A folding arm carries one motor of a small quadcopter. Datum: pivot axis, x toward the motor, z 0 at the arm's underside.

- Turns 110° anticlockwise on a fixed 3.4 mm post, between faces at z −0.1 and 2.6.
- Round it is a wall of radius 4.7 with notches 0.28 mm deep at 198° (open) and 308° (folded). The arm must hold itself in both, against 0.6 mN m.
- Stops: webs at 30° and 210°, in a fixed groove of radii 2.55 to 3.9, z 2.6 to 4.8.
- Motor: 6 mm can at x 14.6, inserted from below, front face at z 6.3, nose 2.2 mm wide. It needs air.
- Propeller above z 7.6.
- Two 0.5 mm leads run from the motor to the ring, hidden from above.
- A cover clips on at the far side of the motor: bar at z 3.45, inner radius 4.05 about the motor, opening 2.15 wide.
- 10 N at the motor, sideways or down.
- 400,000 a year; no mould slides.

At 400,000 a year I want the catch moulded in, with no separate spring. Acetal suits that: it flexes repeatedly, slides well and takes up little water, so the motor's press fit lasts.

The ring has a 3.6 mm bore and is 2.5 mm high. A slot frees part of its rim as a tongue, 1.1 mm thick, with a bump that reaches 0.42 mm past the wall's radius. A dog on top, 70° long, meets the webs. The sideways 10 N becomes 10 × 14.6 / 3.23 = 45 N there, so the ring is solid beneath it.

The beam is 5 mm wide, with a 1.6 mm channel for the leads open underneath, which needs no slide. The pod grips the can in a 5.94 mm bore under a 0.8 mm lip. Four windows, open at the top, let air reach the can. A 2 mm wide rib on the pod's far side takes the cover's clip.

The part in CadQuery (millimetres):

```python
"""Arm. Ring, beam and pod, along x. The arm's underside, z 0 in the brief, is at z 15.4 here."""

import math
import cadquery as cq

ARM_L = 14.6  # pivot to rotor
POST_D = 3.4
STUD_R = 2.55
BOSS_ROOM_R = 3.9
ARM_W, ARM_WALL = 5, 0.8
CHANNEL_W, POCKET_ARC = 1.6, 120  # way of the leads along the beam and into the ring
RING_R, RING_Z, RING_TOP = 4.55, 15.4, 17.9
RING_HUB_R = 2.6
RING_PLAY = 0.2  # on the post's diameter
RACE_R = RING_R + 0.15  # the shell's wall round the ring
DOG_FROM, DOG_TO, DOG_H, DOG_PLAY = 30, 100, 1.9, 0.15  # degrees round the ring; it meets two webs of the upper boss
TONGUE_T, TONGUE_ROOT, TONGUE_TIP, TONGUE_GAP = 1.1, 108, 206, 14  # thickness, and degrees round the ring
DETENT_AT, DETENT_R = 198, 0.6
DETENT_H = 0.42
POD_R, POD_TOP = 3.9, 22.5
WINDOW_R, WINDOW_Z, WINDOW_ARC = 2.8, 20, 50
CATCH_R, CATCH_W, CATCH_Z = 4.45, 2, 18.65  # rib on the pod, over which the cover's clip snaps
CLIP_LEAN = 2.5
MOTOR_D = 6
NOSE_D = 2.2
MOTOR_Z = POD_TOP - ARM_WALL  # front face
CAN_PRESS = 0.06


def polar(radius, degrees):
    return radius * math.cos(math.radians(degrees)), radius * math.sin(math.radians(degrees))


BUMP_AT = polar(RACE_R + DETENT_H - DETENT_R, DETENT_AT)


def sector(inner, outer, start, end, z):
    middle = (start + end) / 2
    return (
        cq.Workplane("XY", origin=(0, 0, z))
        .moveTo(*polar(inner, start))
        .lineTo(*polar(outer, start))
        .threePointArc(polar(outer, middle), polar(outer, end))
        .lineTo(*polar(inner, end))
        .threePointArc(polar(inner, middle), polar(inner, start))
        .close()
    )


def turned(*profile):
    """A body of revolution about z from (radius, z) points."""
    return cq.Workplane("XZ").polyline(profile).close().revolve(360, (0, 0), (0, 1))


def pod_bore():
    """The can's seat in the pod, with a tapered lead-in from below."""
    r = (MOTOR_D - CAN_PRESS) / 2
    return turned((0, RING_Z), (r + 0.3, RING_Z), (r, RING_Z + 0.4), (r, MOTOR_Z), (0, MOTOR_Z))


def wire_channel():
    """From the pod along the underside of the beam, and clockwise into the ring; under the dog, hub and rim are solid."""
    depth = RING_TOP - ARM_WALL - RING_Z
    base = cq.Workplane("XY", origin=(0, 0, RING_Z))
    pocket = sector(RING_HUB_R, RING_R - ARM_WALL, -POCKET_ARC, 0, RING_Z).extrude(depth)
    return (
        pocket.union(base.box(ARM_L, CHANNEL_W, depth, centered=(False, True, False)))
        .cut(base.circle(RING_HUB_R).extrude(depth))
        .edges("|Z")
        .edges(cq.selectors.NearestToPointSelector((RING_R - ARM_WALL, -CHANNEL_W / 2, RING_Z + depth / 2)))
        .fillet(1)
    )


height, rim_r, bore_r = RING_TOP - RING_Z, RING_R - TONGUE_T, (POST_D + RING_PLAY) / 2
underside = cq.Workplane("XY", origin=(0, 0, RING_Z))
pod = turned((0, RING_Z), (POD_R, RING_Z), (POD_R - 0.07, POD_TOP - 0.3), (POD_R - 0.35, POD_TOP), (0, POD_TOP))
ring_bore = turned((0, RING_Z), (bore_r + 0.1, RING_Z), (bore_r, RING_Z + 0.3), (bore_r, RING_TOP), (0, RING_TOP))
catch = turned((0, RING_Z), (CATCH_R, RING_Z), (CATCH_R - 0.03, CATCH_Z), (0, CATCH_Z))
window = sector(WINDOW_R, POD_R + 1, 45 - WINDOW_ARC / 2, 45 + WINDOW_ARC / 2, WINDOW_Z).extrude(POD_TOP - WINDOW_Z)
dog = (
    sector(STUD_R + DOG_PLAY, BOSS_ROOM_R - DOG_PLAY, DOG_FROM, DOG_TO, RING_TOP)
    .extrude(DOG_H)
    .faces(">Z")
    .edges()
    .chamfer(0.3)
)
slit = (
    sector(RING_HUB_R, rim_r, TONGUE_ROOT, TONGUE_TIP + TONGUE_GAP, RING_Z)
    .extrude(height)
    .edges("|Z")
    .filter(lambda e: e.Center().y > 0)
    .fillet(0.4)
)
rib = (
    underside.center((CATCH_R + 1) / 2, 0)
    .rect(CATCH_R + 1, CATCH_W)
    .extrude(CATCH_Z - RING_Z, taper=CLIP_LEAN)
    .intersect(catch)
)

# beam and ring, with the detent's bump and the dog
arm = (
    underside.box(ARM_L, ARM_W, height, centered=(False, True, False))
    .edges("|X and >Z")
    .fillet(0.4)
    .union(underside.circle(RING_R).extrude(height))
    .union(underside.moveTo(*BUMP_AT).circle(DETENT_R).extrude(height))
    .union(dog)
    .cut(ring_bore)
)

# pod with its catch and four windows
arm = arm.union(pod.translate((ARM_L, 0, 0))).union(rib.translate((ARM_L, 0, 0)))
for turn in range(0, 360, 90):
    arm = arm.cut(window.rotate((0, 0, 0), (0, 0, 1), turn).translate((ARM_L, 0, 0)))
arm = (
    arm.cut(pod_bore().translate((ARM_L, 0, 0)))
    .cut(cq.Workplane("XY").moveTo(ARM_L, 0).circle(NOSE_D / 2 + 0.3).extrude(POD_TOP))
    .cut(wire_channel())
)

# slots that free the detent's tongue
arm = arm.cut(slit).cut(
    sector((RING_HUB_R + rim_r) / 2, RING_R + 1, TONGUE_TIP, TONGUE_TIP + TONGUE_GAP, RING_Z).extrude(height)
)

result = arm
```
